This is the outer wall round the drive end of a driverless pallet truck, open toward the load.

Heights are from the floor; x runs rearward from the load half's front face, y from the centre line.
- Outside: 730 wide, rear face at x = 650. The load half's side walls end at x = 262 and need a 25 mm finger gap.
- Castors swivel about x = 540, y = ±255, and sweep a radius of 88.
- Console arms: three M10 bolts a side at x = 375, heights 602, 673 and 744.
- Rear guard: M8 screws at y = -200, 0 and 200, heights 105 and 162. Its cables pass at y = -140, height 200, through a 30 mm grommet hole.
- A pin at x = 400, height 108 is drawn sideways by a puller on its M8 thread; it has room to come out inside this wall.
- A removable cover closes the rear above 273.
- It takes bumps from the guard. 200 a year.

One blank of 4.76 mm S235 makes both sides and the rear, so the bumped end has no corner weld. It is laser cut, and the two corners are rolled.

The corners have a 110 mm outside radius, centred on the castors' swivel axes. The inside is then 105 mm from each axis, which leaves about 17 mm round the wheel's sweep wherever it points.

The sides start at x = 287 for the finger gap. They stand 812 high at the front, where the console arms bolt on, and drop to 272 behind, so the removable cover opens the whole rear for service. A 70 mm radius eases that step.

A 55 x 36 window at height 112 lets the puller reach the pin. There is a second, smaller window above it. The lower edge lies at 22 and rises to 44 toward the front.

CAD program (CadQuery, mm):

```python
"""Drive shell."""

import cadquery as cq

PLATE = 4.76
CLEAR = {3: 3.4, 4: 4.5, 5: 5.5, 6: 6.6, 8: 9, 10: 11, 12: 13.5}  # clearance holes
LEVER_ANCHOR = (400, 108)
BODY_W = 730
BODY_BOTTOM = 22
SIDE_TOP = 812
BODY_Y = BODY_W / 2
DRIVE_START = 287
RELIEF_Z = 44
RELIEF_TO = 365
RELIEF_RUN = 40
REAR_X, CORNER_R, SKIRT_TOP = 650, 110, 272
SIDE_WINDOWS = ((112, 55, 36), (208, 48, 18))  # z, length and height, at the lever's anchor
GUARD_BOLTS_Y = (-200, 0, 200)
GUARD_BOLTS_Z = (105, 162)
GUARD_BOLTS = [(y, z) for y in GUARD_BOLTS_Y for z in GUARD_BOLTS_Z]
GUARD_PORT = (-140, 200)
ARM_BOLT_X = 375
ARM_BOLTS_Z = (602, 673, 744)


def contour(*corners):
    """A side profile across the whole body; a third number rounds that corner."""
    shape = (
        cq.Workplane("XZ", origin=(0, BODY_Y, 0))
        .polyline([c[:2] for c in corners])
        .close()
        .extrude(BODY_W)
    )
    for c in corners:
        if len(c) > 2:
            shape = shape.edges("|Y").edges(cq.NearestToPointSelector((c[0], 0, c[1]))).fillet(c[2])
    return shape


def upright(length, width, radius):
    """A full-height block from the drive's start, with its rear corners rounded."""
    return (
        cq.Workplane("XY", origin=(DRIVE_START, 0, 0))
        .box(length, width, SIDE_TOP, centered=(False, True, False))
        .edges("|Z and >X")
        .fillet(radius)
    )


def make_drive_shell():
    length = REAR_X - DRIVE_START
    shell = upright(length, BODY_W, CORNER_R).cut(
        upright(length - PLATE, BODY_W - 2 * PLATE, CORNER_R - PLATE)
    )
    shell = shell.intersect(
        contour(
            (DRIVE_START, RELIEF_Z, 5),
            (RELIEF_TO - RELIEF_RUN, RELIEF_Z, 20),
            (RELIEF_TO, BODY_BOTTOM, 20),
            (REAR_X, BODY_BOTTOM),
            (REAR_X, SKIRT_TOP),
            (433, SKIRT_TOP, 70),
            (409, SIDE_TOP, 8),
            (DRIVE_START, SIDE_TOP, 5),
        )
    )
    for z, long, high in SIDE_WINDOWS:  # a puller reaches the lever's pin through the lower one
        window = cq.Workplane("XY").box(long, BODY_W, high).edges("|Y").fillet(4)
        shell = shell.cut(window.translate((LEVER_ANCHOR[0], 0, z)))
    shell = shell.cut(
        cq.Workplane("XZ", origin=(0, BODY_Y, 0))
        .pushPoints([(ARM_BOLT_X, z) for z in ARM_BOLTS_Z])
        .circle(CLEAR[10] / 2)
        .extrude(BODY_W)
    )

    rear = cq.Workplane("YZ", origin=(REAR_X, 0, 0))
    shell = shell.cut(rear.pushPoints(GUARD_BOLTS).circle(CLEAR[8] / 2).extrude(-PLATE))
    shell = shell.cut(rear.pushPoints([GUARD_PORT]).circle(30 / 2).extrude(-PLATE))  # scanner and bumper cables
    return shell


result = make_drive_shell()
```
